A push rod in a robot hand turns a finger's crank through this part. It joins two hardened 2.5 mm pins, 16 mm apart. Each pin crosses a slot 3.2 mm wide, one in the rod and one in the crank. The rod's slot has its floor 2.9 mm from the pin's axis.

A steady grip pulls with 260 N, and the motor's current limit lets that rise to 365 N. The crank turns about 85° round its pin at some 100° a second; at the rod the part only rocks by a few degrees. There is no room for separate bushes. Grease is renewed only at service, and the hand works down to −20 °C. Five a hand make 750 a year.

With no room for bushes, the link itself has to be the bearing, so I make it of phosphor bronze, which runs well on hardened pins in grease.

It is 3 mm thick and leaves 0.2 mm in the slots. On a 2.5 mm pin, 365 N then press with 365 / 7.5 = 49 MPa. The eyes have a 2.5 mm radius, which clears the slot's floor by 0.4 mm. Between them the link narrows to 2.2 mm, its weakest section: 365 / 6.6 = 55 MPa in tension, modest for this bronze. Fillets of 3 mm lead the waist into the eyes.

The flat outline is laser-cut from sheet. A laser's edge is no bearing surface, so the two holes are drilled and reamed to 2.53 mm, for 0.03 mm of play on the pins.

The model, in OpenSCAD:

```openscad
// Drive link.

$fn = 96;

PIN = 2;
DRIVE_PIN = 2.5;
BIG_PIN = 3;
PIVOT_PLAY = 0.03;
DRIVE_T = 3;
LINK_EYES = [[PIN, 2], [DRIVE_PIN, 2.5], [BIG_PIN, 2.7]];  // radius round each size of pin
DRIVE_LINK = 16;
length = DRIVE_LINK;
waist = 2.2;
thick = DRIVE_T;
pin = DRIVE_PIN;
over = 0;
neck_r = 3;  // fillet between waist and eyes

module at_ends() {
    for (x = [0, length])
        translate([x, 0]) children();
}

module outline() {
    offset(r = -neck_r) offset(delta = neck_r)
        union() {
            translate([0, -waist / 2]) square([length, waist]);
            at_ends() circle(r = lookup(pin, LINK_EYES));
        }
}

linear_extrude(height = thick)
    difference() {
        outline();
        at_ends() circle(d = pin + over + PIVOT_PLAY);
    }
```
